One port in a vacuum pot has to serve two valves, left and right, through a pipe tee; 300 are needed a year. Measured from the tee's centre, the pot's Rp1/2 socket has its mouth 34 mm back and is 15 mm deep, and on each side a reducing bush with an R1/2 male thread 13.5 mm long comes in, its hexagon starting 35 mm out. The taper threads are sealed with anaerobic sealant and the tee must be able to stop level; the valves have a 10 mm bore, and a hand may push with 100 N on a lever whose tip is 31 mm in front of the centre and 74 mm to one side.

Cutting this T shape from solid would turn most of the brass into chips, so it is investment-cast with cored bores. Only the three ends are turned and threaded, and it is nickel-plated.

The run is bored 14 mm and the branch 13, both wider than the valves. Each socket is 26 mm across, with 2.4 mm of wall round the thread's undercut. Its floor lies 2 mm beyond the bush's tip, so the taper tightens before the bush can bottom.

The branch is a male R1/2 that ends 45 mm from the centre, 11 mm inside the pot's socket. Its collar stops at 29 mm and leaves 5 mm free, so the tee can be turned until it lies level. The weakest section is the thread relief, 18 mm outside and 13 inside. A 100 N push 63 mm away bends it to 15 MPa, and 74 mm to one side it adds 9 MPa in twist.

The model, in OpenSCAD:

```openscad
// Tee.

$fn = 96;

G12 = 20.955;
lead_in = 1.4;
relief_d = 18;
relief_w = 3;
UNDERCUT_D = 21.2;  // the blind 1/2 inch threads run out into it at full depth
UNDERCUT_W = 3;
BREAK = 0.5;  // on edges that a hand meets
TEE_HALF = 34;
WAIST_D = 21;
SOCKET_D = 26;
SOCKET_FROM = 18;
SOCKET_FLOOR = 19.5;  // Rp1/2, deeper than a bush can go
NECK_D = 20;
COLLAR_D = 28;
COLLAR_TO = 29;
TEE_BORE = 14;
BRANCH_BORE = 13;
BRANCH_TO = 45;  // R1/2
PAD_L = 16;
PAD_W = 9;
PAD_H = 22;
CAST_ROUND = 1.2;
eps = 0.01;

// Fillet from a neck of radius r out to the shoulder at height h
function neck_round(r, h) = [
    for (a = [0 : 7.5 : 90])
        [r + CAST_ROUND * (1 - cos(a)), h - CAST_ROUND * (1 - sin(a))]
];

// Waist and both sockets, along x
module run() {
    rotate([0, 90, 0])
        rotate_extrude()
            for (side = [0, 1])
                mirror([0, side])
                    polygon(concat(
                        [[0, 0], [WAIST_D / 2, 0]],
                        neck_round(WAIST_D / 2, SOCKET_FROM),
                        [
                            [SOCKET_D / 2, SOCKET_FROM],
                            [SOCKET_D / 2, TEE_HALF - BREAK],
                            [SOCKET_D / 2 - BREAK, TEE_HALF],
                            [0, TEE_HALF]
                        ]
                    ));
}

// Neck, collar and male thread, along y
module branch() {
    rotate([-90, 0, 0])
        rotate_extrude()
            polygon(concat(
                [[0, 0], [NECK_D / 2, 0]],
                neck_round(NECK_D / 2, SOCKET_FROM),
                [
                    [COLLAR_D / 2, SOCKET_FROM],
                    [COLLAR_D / 2, COLLAR_TO],
                    // thread relief
                    [relief_d / 2, COLLAR_TO],
                    [relief_d / 2, COLLAR_TO + relief_w],
                    [G12 / 2, COLLAR_TO + relief_w],
                    [G12 / 2, BRANCH_TO - lead_in],
                    [G12 / 2 - lead_in, BRANCH_TO],
                    [0, BRANCH_TO]
                ]
            ));
}

module pads() {
    linear_extrude(PAD_H, center = true)
        offset(r = CAST_ROUND)
            square([PAD_L - 2 * CAST_ROUND, PAD_W - 2 * CAST_ROUND], center = true);
}

module socket() {
    translate([SOCKET_FLOOR, 0, 0])
        rotate([0, 90, 0]) {
            cylinder(d = G12, h = TEE_HALF);
            cylinder(d = UNDERCUT_D, h = UNDERCUT_W);
        }
}

difference() {
    union() {
        run();
        branch();
        pads();
    }
    for (side = [0, 1])
        mirror([side, 0, 0])
            socket();
    rotate([0, 90, 0])
        cylinder(d = TEE_BORE, h = 2 * (SOCKET_FLOOR + eps), center = true);
    rotate([-90, 0, 0])
        cylinder(d = BRANCH_BORE, h = BRANCH_TO + eps);
}
```
